- Encloses a speed generator and an encoder behind a motor, and carries the encoder and the signal receptacle.
- Datum: the motor's rear face and axis; distances backward.
- Motor: centring ring 75.96 across and 5 high, O-ring 76 x 1.5, four M4 threads on a 92 circle at 45°.
- Generator: 62 across, to 28.
- Coupling: 16 across, 31.5 to 47. Its rear clamp screw must stay reachable.
- Encoder: pilot 29.96, flange seat at 50, ears to 56 across, three M3 screws on a 48.6 circle; its plug ends at 74.2.
- Receptacle on top, at 51: flange 38.1 square, M3 on a 29.4 square, rear barrel 28.6. Twelve wires reach it from inside.
- Rear cover: lip 58 across and 2.5 deep, O-ring 58 x 1.5, four M3 screws on a 68.6 circle.
- Room: 111 long, 80 from the axis.
- Oil splash. 6,000 a year.

Thin walls, a side opening and 6,000 a year suit die casting in A380, with machining where pieces must centre or seal.

The outside follows the contents: a drum 82 mm across over the generator, then a neck of 64 mm round the encoder, both with walls of about 3 mm. Inside the neck a 4 mm web, bored to 30 mm, centres the encoder on the shaft's line and takes its three screws. Web and centring bore are machined for this.

The receptacle's pad is 39 mm square, its face 48 mm from the axis. A cored 32 mm hole clears the barrel, lets the wires in and gives a way to the coupling's screw. A 14 mm wide channel brings wires up from the drum. The pad's M3 holes are blind, so they can't leak.

The foot is 102 mm across and 4 mm thick, with flat spots for the M4 heads. A 75 mm end flange takes the cover's screws.

CAD program (FreeCAD, mm):

```python
"""Feedback housing. Z runs backward along the motor's axis, with the motor's rear face at Z = 229; Y is up."""

import math
import FreeCAD as App
import Part
from FreeCAD import Vector

DRAFT = 1  # degrees
PITCH = {3: 0.5, 4: 0.7, 5: 0.8}
CLEAR = {3: 3.4, 4: 4.5, 5: 5.5}
CORD_GAP = 1.2
CORD_ROOM = 2
DIAGONALS = (45, 135, 225, 315)
REAR_END = 229
RING_D, RING_END = 76, 234  # centres the feedback housing outside and the tacho field inside
DRUM_D, DRUM_END, NECK_OD, NECK_END, END_FLANGE_D, HOUSING_END = 82, 260, 64, 299, 75, 304
GUSSET_FROM, GUSSET_T, DIE_STOCK = 276, 3, 0.6
COVER_SCREW_R = 34.3
SOCKET_Z, SOCKET_PAD, SOCKET_PAD_T, SOCKET_TOP = 280, 39, 12, 48
SOCKET_PITCH = 29.4
SOCKET_HOLE = 32
SOCKET_FLOOR = 23
SOCKET_NECK_D = 35
SOCKET_TAP, SOCKET_DRILL, SOCKET_PIN = 6, 8, 2.3  # the screws' holes are cored, and blind
FOOT_D, FOOT_T, FOOT_SCREW_R, FOOT_SPOT_D = 102, 4, 46, 9  # spot faces to DIN 974-1 for M4 pan heads
PAD_WEB_D, PAD_WEB_L = 81, 4  # fills a slit between the drum and the receptacle's pad that a die can't form
DRUM_WALL, NECK_BORE, CHANNEL = 2.5, 58, (14, 37)
WEB_FROM, WEB_TO, WEB_BORE = 275, 279, 30
LOBE_R = 24.3
LOBE_ANGLES = (30, 150, 270)
X, Y, Z = Vector(1, 0, 0), Vector(0, 1, 0), Vector(0, 0, 1)


def sin(angle):
    return math.sin(math.radians(angle))


def cos(angle):
    return math.cos(math.radians(angle))


def tan(angle):
    return math.tan(math.radians(angle))


def polar(r, angle):
    return r * cos(angle), r * sin(angle)


def outline(corners):
    """A closed figure in XY; a corner (x, y, radius) is rounded."""
    points = [Vector(c[0], c[1], 0) for c in corners]
    count = len(points)
    runs = []
    for i, corner in enumerate(points):
        if len(corners[i]) == 3:
            radius = corners[i][2]
            before = (points[i - 1] - corner).normalize()
            after = (points[(i + 1) % count] - corner).normalize()
            half = math.degrees(before.getAngle(after)) / 2
            inward = (before + after).normalize()
            runs.append([corner + before * (radius / tan(half)),
                         corner + inward * (radius / sin(half) - radius),
                         corner + after * (radius / tan(half))])
        else:
            runs.append([corner])
    edges = []
    for i, run in enumerate(runs):
        if len(run) == 3:
            edges.append(Part.Arc(*run).toShape())
        edges.append(Part.LineSegment(run[-1], runs[(i + 1) % count][0]).toShape())
    return Part.Face(Part.Wire(edges))


def upright(corners):
    """The figure of corners (x, z), in the plane Y = 0."""
    return outline(corners).rotated(Vector(), X, 90)


def turned(corners):
    """The solid that a half section (radius, z) gives about Z, with its seam on the +Y side."""
    return upright(corners).rotated(Vector(), Z, 90).revolve(Vector(), Z, 360)


def drafted(y_from, y_to, z_from, z_to, reach, taper):
    """A block that has its full section at X = 0 and narrows toward both ends, at X = -reach and reach."""
    inset = reach * tan(taper)
    half = Part.makeWedge(-y_to, 0, z_from, z_from + inset, inset - y_to,
                          -y_from, reach, z_to, z_to - inset, -y_from - inset)
    block = half.fuse(half.mirror(Vector(), Y)).removeSplitter()
    return block.rotated(Vector(), Z, -90)


def tapped(size, thread, depth):
    """The room of a blind tapped hole that runs down from z = 0."""
    core = (size - PITCH[size]) / 2
    return turned([(0, 0), (size / 2, 0), (size / 2, -thread), (core, -thread), (core, -depth), (0, -depth - core * tan(20))])


def spots(r, angles, z=0):
    """Places on a circle."""
    return [Vector(*polar(r, a), z) for a in angles]


SOCKET_SCREWS = [Vector(x * SOCKET_PITCH / 2, SOCKET_TOP, SOCKET_Z + z * SOCKET_PITCH / 2) for x in (-1, 1) for z in (-1, 1)]


def housing_outside():
    """The feedback housing's cast outside, parted at X = 0, with stock on its machined faces."""
    s, foot, neck, rim = DIE_STOCK, REAR_END + FOOT_T, NECK_OD / 2, END_FLANGE_D / 2
    outside = turned([(0, REAR_END - s), (FOOT_D / 2, REAR_END - s), (FOOT_D / 2, foot + 0.1, 1), (DRUM_D / 2, foot + 0.7, 0.8), (DRUM_D / 2, DRUM_END - 0.2, 2), (neck, DRUM_END + 0.6, 2),
                      (neck, NECK_END - 0.4, 1.5), (rim, NECK_END, 0.8), (rim, HOUSING_END + s), (0, HOUSING_END + s)])

    pad_from, pad_half = SOCKET_TOP - SOCKET_PAD_T, (SOCKET_PAD + 0.4) / 2
    pad = drafted(pad_from, SOCKET_TOP + s, SOCKET_Z - pad_half, SOCKET_Z + pad_half, SOCKET_PAD / 2, DRAFT)
    pad = pad.makeFillet(3, [e for e in pad.Edges if abs(e.CenterOfMass.x) > SOCKET_PAD / 2 - 0.1
                             and abs(e.CenterOfMass.z - SOCKET_Z) > SOCKET_PAD / 3])

    # the web from the drum to the pad
    web = drafted(pad_from, SOCKET_TOP, DRUM_END - PAD_WEB_L / 2, DRUM_END + PAD_WEB_L / 2, SOCKET_PAD / 2, DRAFT)
    web = web.common(Part.makeCylinder(PAD_WEB_D / 2, HOUSING_END))
    pad = pad.fuse(web).removeSplitter()

    # its seam lies in the channel's roof
    socket_base = Vector(0, SOCKET_FLOOR, SOCKET_Z)
    socket_neck = Part.makeCylinder(SOCKET_NECK_D / 2, SOCKET_TOP - SOCKET_FLOOR - 1, socket_base, Y).rotated(socket_base, Y, 90)

    # the roof of the wires' channel
    roof = drafted(SOCKET_FLOOR, DRUM_D / 2 + 1.5, DRUM_END - 3, SOCKET_Z - 3, CHANNEL[0] / 2 + 3, 2 * DRAFT)

    gusset = upright([(neck - 1, GUSSET_FROM - 4), (rim - 1.8, NECK_END + 0.5), (neck - 1, NECK_END + 0.5)])
    gusset = gusset.translated(Vector(0, -GUSSET_T / 2, 0)).extrude(Vector(0, GUSSET_T, 0))

    for part in (pad, socket_neck, roof, gusset, gusset.rotated(Vector(), Z, 180)):
        outside = outside.fuse(part)
    return outside


def housing_cores():
    """The rooms that the front, rear and top cores leave."""
    s, step = DIE_STOCK, DRUM_END - DRUM_WALL
    front = turned([(0, REAR_END - s), (RING_D / 2 - 0.3, REAR_END - s), (RING_D / 2 - 0.8, step, 1), (NECK_BORE / 2, step, 1), (NECK_BORE / 2 - 0.4, WEB_FROM, 1),
                    (WEB_BORE / 2 - s, WEB_FROM), (WEB_BORE / 2 - s - 0.2, WEB_TO + s), (0, WEB_TO + s)])
    sections = []
    for height in (0, WEB_FROM - step):
        inset = height * tan(1.5)
        x, y = CHANNEL[0] / 2 - inset, 19 / 2 - inset
        middle, radius = CHANNEL[1] - 10, 3 - inset
        section = outline([(-x, middle - y, radius), (x, middle - y, radius), (x, middle + y, radius), (-x, middle + y, radius)])
        sections.append(section.OuterWire.translated(Vector(0, 0, step - 2 + height)))
    front = front.fuse(Part.makeLoft(sections, True, True))

    rear = turned([(0, WEB_TO + s), (NECK_BORE / 2 - 0.2, WEB_TO + s), (NECK_BORE / 2 + 0.3, HOUSING_END + s), (0, HOUSING_END + s)])

    top = [Part.makeCone(SOCKET_HOLE / 2 - 1.2, SOCKET_HOLE / 2, SOCKET_TOP + s - SOCKET_FLOOR, Vector(0, SOCKET_FLOOR, SOCKET_Z), Y)]
    for p in SOCKET_SCREWS:
        top.append(Part.makeCone(SOCKET_PIN / 2 - 0.2, SOCKET_PIN / 2, SOCKET_DRILL, p + Vector(0, s - SOCKET_DRILL, 0), Y))
    return [front, rear, *top]


def housing_bores():
    """The turned insides: from the foot, the O-ring's room and the centring bore; from the back, the O-ring's room and the web's face."""
    bore, neck = RING_D / 2, NECK_BORE / 2
    return ([(bore + CORD_ROOM, REAR_END), (bore + CORD_ROOM, REAR_END + CORD_GAP), (bore, REAR_END + CORD_GAP), (bore, RING_END + 1)],
            [(neck + CORD_ROOM, HOUSING_END), (neck + CORD_ROOM, HOUSING_END - CORD_GAP), (neck - 0.4, HOUSING_END - CORD_GAP), (neck - 0.4, WEB_TO)])


(front, rear), far = housing_bores(), FOOT_D
housing = housing_outside()
for core in housing_cores():
    housing = housing.cut(core)
housing = housing.cut(turned([(0, REAR_END - 2), (far, REAR_END - 2), (far, REAR_END), *front, (0, RING_END + 1)]))
housing = housing.cut(turned([(0, HOUSING_END + 2), (far, HOUSING_END + 2), (far, HOUSING_END), *rear, (WEB_BORE / 2, WEB_TO), (WEB_BORE / 2, WEB_FROM - 1), (0, WEB_FROM - 1)]))
housing = housing.cut(Part.makeBox(2 * SOCKET_PAD, 5, 2 * SOCKET_PAD, Vector(-SOCKET_PAD, SOCKET_TOP, SOCKET_Z - SOCKET_PAD)))
screw_hole = tapped(3, SOCKET_TAP, SOCKET_DRILL).rotated(Vector(), X, -90)
for p in SOCKET_SCREWS:
    housing = housing.cut(screw_hole.translated(p))
for p in spots(FOOT_SCREW_R, DIAGONALS, REAR_END + FOOT_T):
    housing = housing.cut(Part.makeCylinder(FOOT_SPOT_D / 2, 2 * FOOT_T, p))
    housing = housing.cut(Part.makeCylinder(CLEAR[4] / 2, 2 * FOOT_T, p, -Z))
for p in spots(COVER_SCREW_R, DIAGONALS, HOUSING_END):
    housing = housing.cut(Part.makeCylinder(1.5, HOUSING_END - NECK_END + 3, p, -Z))  # M3
for p in spots(LOBE_R, LOBE_ANGLES, WEB_TO):
    housing = housing.cut(Part.makeCylinder(1.5, WEB_TO - WEB_FROM + 1, p, -Z))  # M3

result = housing
Part.show(result)
```
